Twelve racks ride on a carousel, from which a robotic arm fetches them. This part keeps each rack in its place on a flat backing disc.

- Datum: carousel axis, top face of the backing disc; angles from the first rack.
- Racks: base 127.76 x 85.48 mm, up to 0.6 kg, put in and lifted straight up. Centres at radius 235 mm, every 30°, long side radial.
- A rack may shift by at most 0.4 mm each way.
- The carousel turns at up to 3 rad/s.
- Backing disc: M4 threads at radius 150 (15° and every 60°) and radius 286 (45° and every 60°).
- Three M6 screws from a plate above pass down to the hub at radius 48: 90, 210 and 330°.
- The fixed axle's end, 30 mm across, stands 1 mm above the datum face.
- The nearest fixed part at this part's height begins 312 mm from the axis.
- Wiped with 70% ethanol. Make 60 a year.

Since the backing disc already gives the racks a floor, this disc only needs openings. It is 6 mm aluminium 6061-T6 with twelve pockets milled right through, so no pocket floor has to be cut to depth.

At full speed a rack pushes outward with 0.6 x 3² x 0.235 = 1.3 N. A 6 mm wall holds that, and the rack's weight keeps it down.

The pockets measure 128.4 x 86.2 mm, which leaves 0.32 to 0.36 mm a side. A 0.8 mm lead-in guides the rack, and 5 mm corner reliefs keep the cutter's radius away from its corners.

At radius 235 mm, 3.3 mm of metal remains between neighbouring reliefs. Each millimetre further in would take away 0.5 mm of it. Outside, the 618 mm diameter leaves 5.7 mm beyond the reliefs and runs 3 mm clear of the nearest fixed part.

The 62.3 mm centre hole clears the axle's end. Twelve M4 screws hold the disc down, six inside the ring of pockets and six between the pockets near the rim. The rim has a notch 4 mm deep at each pocket.

The part in FreeCAD (millimetres):

```python
"""Pocket disc."""

import math
import FreeCAD as App
import Part
from FreeCAD import Vector

UP = Vector(0, 0, 1)
CLEAR = {2: 2.4, 3: 3.4, 4: 4.5, 5: 5.5, 6: 6.6}  # clearance holes; a tapped hole has the screw's size


def ring(r, count, start=0):
    return [(r * math.cos(a), r * math.sin(a)) for a in (math.radians(start + 360 * k / count) for k in range(count))]


NEST_L = 128.4
NEST_W = 86.2
LEAD_IN = 0.8
RELIEF_D = 5
DISC_R = 309
DISC_T = 6
POCKETS = 12
POCKET_R = 235
NOTCH_D = 14
DISC_SCREWS = ring(150, 6, 15) + ring(286, 6, 45)
SPIGOT_D = 62
HUB_SCREWS = ring(48, 3, 90)


def polar(shape, count):
    return [shape.rotated(Vector(0, 0, 0), UP, 360 * k / count) for k in range(count)]


def holes(points, d, depth):
    return [Part.makeCylinder(d / 2, depth, Vector(x, y, 0)) for x, y in points]


def outline(length, width, inset, r, z=0):
    """A rectangle with an arc of radius r at each corner, centred inset from both sides."""
    reach = math.sqrt(r**2 - inset**2)
    arcs = []
    for i, j in ((1, 1), (-1, 1), (-1, -1), (1, -1)):
        x, y = i * (length / 2 - inset), j * (width / 2 - inset)
        start = Vector(i * length / 2, y - j * reach, z)
        end = Vector(x - i * reach, j * width / 2, z)
        if i != j:
            start, end = end, start
        middle = Vector(x + i * r / math.sqrt(2), y + j * r / math.sqrt(2), z)
        arcs.append((start, middle, end))
    edges = []
    for k, (start, middle, end) in enumerate(arcs):
        edges.append(Part.Arc(start, middle, end).toShape())
        edges.append(Part.LineSegment(end, arcs[(k + 1) % 4][0]).toShape())
    return Part.Wire(edges)


def nest_pocket(depth):
    """An SBS nest below z = 0, with relieved corners and a lead-in."""
    sections = []
    for z, grow in ((-LEAD_IN, 0), (0, LEAD_IN)):
        sections.append(outline(NEST_L + 2 * grow, NEST_W + 2 * grow, 1 + grow, 1 + grow, z))
    lead_in = Part.makeLoft(sections, True, True)
    room = Part.Face(outline(NEST_L, NEST_W, 1.3, RELIEF_D / 2)).extrude(Vector(0, 0, -depth))
    return room.fuse(lead_in).removeSplitter()


def disc(thickness, screw_d):
    body = Part.makeCylinder(DISC_R, thickness)
    notch = Part.makeCylinder(NOTCH_D / 2, thickness, Vector(DISC_R + 3, 0, 0))
    cuts = [Part.makeCylinder(SPIGOT_D / 2 + 0.15, thickness)]
    cuts += polar(notch, POCKETS)
    cuts += holes(HUB_SCREWS, CLEAR[6], thickness)
    cuts += holes(DISC_SCREWS, screw_d, thickness)
    return body.cut(cuts)


pocket = nest_pocket(DISC_T).translated(Vector(POCKET_R, 0, DISC_T))
result = disc(DISC_T, CLEAR[4]).cut(polar(pocket, POCKETS))
Part.show(result)
```
